A plasma boat stacks electrode plates of alternating pole at 13.3 mm pitch; this one, of the upper pole, carries wafers. Axes in mm: x from mid-length, y from the lower bars' underside.

- Seat a 156 mm square wafer on both faces of six pockets, at x ±85, ±255, ±425, y 96, turned 2.5° clockwise; all filled, backs shielded.
- Hold three pressed 9.02 mm pins per pocket, at (−81.8, −38), (−38, −81.8), (81.8, 38) in its turned axes.
- Fit M6 alumina rods at x 0, ±170, ±340, ±510, y 14 and 186, between 11 mm spacers.
- Take current from blocks covering x ±548–586, y 100–133, clamped by M8 rods at x ±556.5 and ±577.5, y 123. Lifting: 7.2 N per end.
- Clear opposite bars (x ±548–586, y 0–33) by 7 mm.
- Weigh under 450 g.
- Survive 600 °C, silane, ammonia plasma and hydrofluoric acid; no metal.
- 8,000 yearly.

The pitch less one spacer leaves 13.3 − 11 = 2.3 mm for the plate. It must conduct without metal, so it is graphite, in a grade that expands like the alumina rods. A sawn slice is skimmed, drilled, reamed and routed; every feature runs straight through.

Each 140 mm window saves 19,260 mm² × 2.3 mm × 1.8 g/cm³ = 80 g. Six bring the plate from about 840 g to 360 g. A wafer overlaps its window by 8 mm all round, and the wafer on the other face shields its back. The windows turn with the pockets to keep that overlap even.

The body ends at x = ±520, 28 mm short of the opposite bars. Tabs 33 mm high cover the blocks' contact faces, with 25 mm radii at their roots. Ignoring those radii, lifting gives 7.2 × 47 / (2.3 × 33² / 6) = 0.8 MPa.

The pin holes are reamed to 9 mm for the press fit. Rod holes of 6.3 and 8.4 mm let the plate slide on.

CAD program (CadQuery, mm):

```python
"""High plate."""

import cadquery as cq

PLATE_T = 2.3
BODY_END, PLATE_H, CORNER_R = 520, 192, 6
TAB_END, TAB_R = 586, 25
POCKETS, POCKET_PITCH, TILT = 6, 170, 2.5
WINDOW, WINDOW_R = 140, 20  # cut right through the plate
TIE_ROWS = 14, 186
WAFER = 156
PIN_HOLE, PIN_OFFSET = 9, 38
NECK_D = 7.6
BAR_W, BAR_H, UPPER_TOP = 38, 33, 133
BAR_X = TAB_END - BAR_W / 2
ROD_SPAN, ROD_IN = 21, 10
ROD_X = BAR_X - ROD_SPAN / 2, BAR_X + ROD_SPAN / 2
UPPER = UPPER_TOP - ROD_IN
TIE_HOLE = 6.3
ROD_HOLE = 8.4
POCKET_AT = [
    cq.Location(((n - (POCKETS - 1) / 2) * POCKET_PITCH, PLATE_H / 2, 0), (0, 0, 1), -TILT)
    for n in range(POCKETS)
]
TIE_AT = [((n - POCKETS / 2) * POCKET_PITCH, y) for y in TIE_ROWS for n in range(POCKETS + 1)]
SEAT = (WAFER + NECK_D) / 2
PIN_AT = [
    (at * cq.Location((x, y, 0))).toTuple()[0][:2]
    for at in POCKET_AT
    for x, y in ((-SEAT, -PIN_OFFSET), (-PIN_OFFSET, -SEAT), (SEAT, PIN_OFFSET))
]
HIGH_TAB = [
    (BODY_END, 0),
    (BODY_END, UPPER_TOP - BAR_H),
    (TAB_END, UPPER_TOP - BAR_H),
    (TAB_END, UPPER_TOP),
    (BODY_END, UPPER_TOP),
    (BODY_END, PLATE_H),
]

corners = HIGH_TAB + [(-x, y) for x, y in reversed(HIGH_TAB)]
tab_roots = cq.selectors.BoxSelector(
    (-BODY_END - 1, UPPER_TOP - BAR_H - 1, -PLATE_T), (BODY_END + 1, UPPER_TOP + 1, PLATE_T)
)
plate = (
    cq.Workplane("XY", origin=(0, 0, -PLATE_T / 2))
    .polyline(corners)
    .close()
    .extrude(PLATE_T)
    .edges("|Z")
    .edges(tab_roots)
    .fillet(TAB_R)
    .edges("|Z")
    .edges("<Y or >Y")
    .fillet(CORNER_R)
    .faces(">Z")
    .workplane(origin=(0, 0, 0))
    .pushPoints(TIE_AT)
    .hole(TIE_HOLE)
    .pushPoints(PIN_AT)
    .hole(PIN_HOLE)
    .pushPoints([(end * x, UPPER) for end in (-1, 1) for x in ROD_X])
    .hole(ROD_HOLE)
)

window = cq.Workplane("XY").box(WINDOW, WINDOW, 2 * PLATE_T).edges("|Z").fillet(WINDOW_R)
for at in POCKET_AT:
    plate = plate.cut(cq.Workplane(obj=window.val().moved(at)))

result = plate
```
